- A tube furnace is split level with the tube's axis. This cover encloses its upper half and lifts off with it for service.
- It encloses fibre insulation 240 mm wide, 120 mm high above the split and 940 mm long. The insulation's two upper long edges are chamfered by 2 mm.
- Datum: the tube's axis at mid-length. The lower cover has flat flanges on the split plane, reaching 146 mm to each side. M6 screws come down through them into posts, at 420 mm before, at and 420 mm behind the middle, and 135 mm to each side.
- Separate end plates, cut to the cover's outline, close both ends.
- When lifted, it carries insulation and heating coil of about 8 kg, or 80 N.
- Its skin is estimated to reach about 80 °C, still to be tested.
- 25 a year; dies are not affordable.

What is asked for is a long, light box, open below, that lands flat on its lower half. One sheet of 1.5 mm 304 does it, laser cut and folded with four bends along its 940 mm length, so no special die is needed. Stainless needs no paint on a warm casing.

- **Inside:** 240 mm wide and 120 mm deep, to fit the insulation. The bends have an inside radius of 1.5 mm, which the 2 mm chamfers clear.
- **Flanges:** they reach 146 mm from the axis and lie on the split plane, so the same six screws hold both halves to the posts. The holes are 6.6 mm. A 10 mm screw head stands 8.5 mm clear of the side wall, which leaves room for a key.
- **Weight:** about 530 × 940 × 1.5 mm³ × 7.9×10⁻⁶ = 5.9 kg.
- **Roof:** it has no openings.

The case is passivated once its ends are welded on.

CAD program (CadQuery, mm):

```python
"""Upper case, drawn upside down: the split plane is z = 0 and the roof lies toward -z. The tube's axis is x."""

import cadquery as cq

SHEET = 1.5
BEND_R = 1.5
BEARER_Y = 135
LINING_L = 860
LINING_W = 240
PLUG_T = 40
FURNACE_L, CASE_FLANGE, FURNACE_POSTS = LINING_L + 2 * PLUG_T, 146, (-420, 0, 420)
CLEAR = {3: 3.4, 4: 4.5, 5: 5.5, 6: 6.6, 8: 9, 12: 13}


def furnace_case():
    inner = LINING_W / 2
    side = inner + SHEET
    section = [
        (-CASE_FLANGE, -SHEET),
        (-side, -SHEET),
        (-side, -side),
        (side, -side),
        (side, -SHEET),
        (CASE_FLANGE, -SHEET),
        (CASE_FLANGE, 0),
        (inner, 0),
        (inner, -inner),
        (-inner, -inner),
        (-inner, 0),
        (-CASE_FLANGE, 0),
    ]
    return (
        cq.Workplane("YZ")
        .polyline(section)
        .close()
        .extrude(FURNACE_L / 2, both=True)
        # inside of the bends, then outside
        .edges("|X exc (<Y or >Y or <Z or >Z)")
        .fillet(BEND_R)
        .edges("(|X and (<Z or >Z)) exc (<Y or >Y)")
        .fillet(BEND_R + SHEET)
        .copyWorkplane(cq.Workplane("XY"))
        .pushPoints([(x, y) for x in FURNACE_POSTS for y in (-BEARER_Y, BEARER_Y)])
        .hole(CLEAR[6])
    )


result = furnace_case()
```
